Upright plate at the motor end of a syringe pump; it takes the lead screw's thrust. Heights are from the table, sideways from the centreline.
- Base: 60 x 15 mm, against the front face; M5 screws at ±20, height 7.
- Thrust bearing: flange unit 27 wide and 48 high on the front face, at height 41.5, with M4 bolts 18.5 above and below. The screw sets its position, so the bolts need play.
- Coupling: 16 mm across, turning on that axis, reaches 3 mm in from behind.
- Two 6 mm guide rods at ±20, height 38, located closely.
- Four M3 posts behind, at ±26, heights 24 and 64, carry the motor.
- Load: up to 200 N rearward at the bearing.
- Users want to see the drive. Indoors. 300 a year.

Users should see through it, so it is clear acrylic, 9.5 mm thick. The worst bending is at the base screws, where 49 mm of width is left: 200 x 34.5 / 737 = 9.4 MPa, which cast sheet bears.

The laser cuts the 60 x 68 mm outline and a 23 mm opening. That leaves 3.5 mm around the coupling and still a 2 mm rim under each side of the 27 mm bearing. The top edge is 4 mm above the upper posts' centres.

Laser edges are too rough and tapered for the rods, so those bores are machined to 6.03 mm, with a small lead-in on the side where the rods enter. The bearing's bolts get 4.5 mm holes, so that it can settle where the screw holds it. The M5 holes are 5.5 and the M3 holes 3.4. Four more 3.4 mm holes, 7 mm above and below the rods, stay empty.

The model, in build123d:

```python
"""Rear plate, lying on its rear face: y is the height above the table, and the front face is up, at z = THICK."""

from build123d import *

WIDTH = 60
THICK = 9.5
PLATE_TOP = 68
CORNER_R = 4
AXIS_Z = 41.5
LEAD_IN = 0.4
M3_CLEAR = 3.4
M4_CLEAR = 4.5
M5_CLEAR = 5.5
BASE_R = 1.5
SLOT_PITCH = 20
PORT_Z = 7
ROD_X = 20
ROD_Z = 38
ROD_SEAT = 6.03
BAY_X, BAY_LOW, BAY_HIGH = 26, 24, 64
NOSE_OFFSET = 7
COUPLING_OPENING = 23
KFL_HOLES = 37
SIDES = (-1, 1)
AXIS_AT = (0, AXIS_Z)
ROD_AT = [(s * ROD_X, ROD_Z) for s in SIDES]
PORT_AT = [(s * SLOT_PITCH, PORT_Z) for s in SIDES]
BAY_AT = [(s * BAY_X, z) for z in (BAY_LOW, BAY_HIGH) for s in SIDES]
NOSE_AT = [(x, z + s * NOSE_OFFSET) for s in SIDES for x, z in ROD_AT]
KFL_AT = [(0, AXIS_Z + s * KFL_HOLES / 2) for s in SIDES]
DOWN = (Align.CENTER, Align.CENTER, Align.MAX)
FOOT = (Align.CENTER, Align.MIN)


def holes(points, d, top, depth=None, lead_in=0):
    """Holes down from the face at height top, in the part that is being built."""
    for x, y in points:
        with Locations((x, y, top)):
            Cylinder(d / 2, depth or top, align=DOWN, mode=Mode.SUBTRACT)
            if lead_in:
                Cone(d / 2, d / 2 + lead_in, lead_in, align=DOWN, mode=Mode.SUBTRACT)


def standing_outline(top_r):
    with BuildSketch(mode=Mode.PRIVATE) as outline:
        Rectangle(WIDTH, PLATE_TOP, align=FOOT)
        fillet(outline.vertices().group_by(Axis.Y)[-1], top_r)
        fillet(outline.vertices().group_by(Axis.Y)[0], BASE_R)
    return outline.sketch


def rear_outline():
    with BuildSketch(mode=Mode.PRIVATE) as outline:
        add(standing_outline(CORNER_R))
        with Locations(AXIS_AT):
            Circle(COUPLING_OPENING / 2, mode=Mode.SUBTRACT)
    return outline.sketch


with BuildPart() as plate:
    extrude(rear_outline(), THICK)
    holes(ROD_AT, ROD_SEAT, THICK, lead_in=LEAD_IN)
    holes(BAY_AT + NOSE_AT, M3_CLEAR, THICK)
    holes(KFL_AT, M4_CLEAR, THICK)  # KFL08
    holes(PORT_AT, M5_CLEAR, THICK)

result = plate.part
```
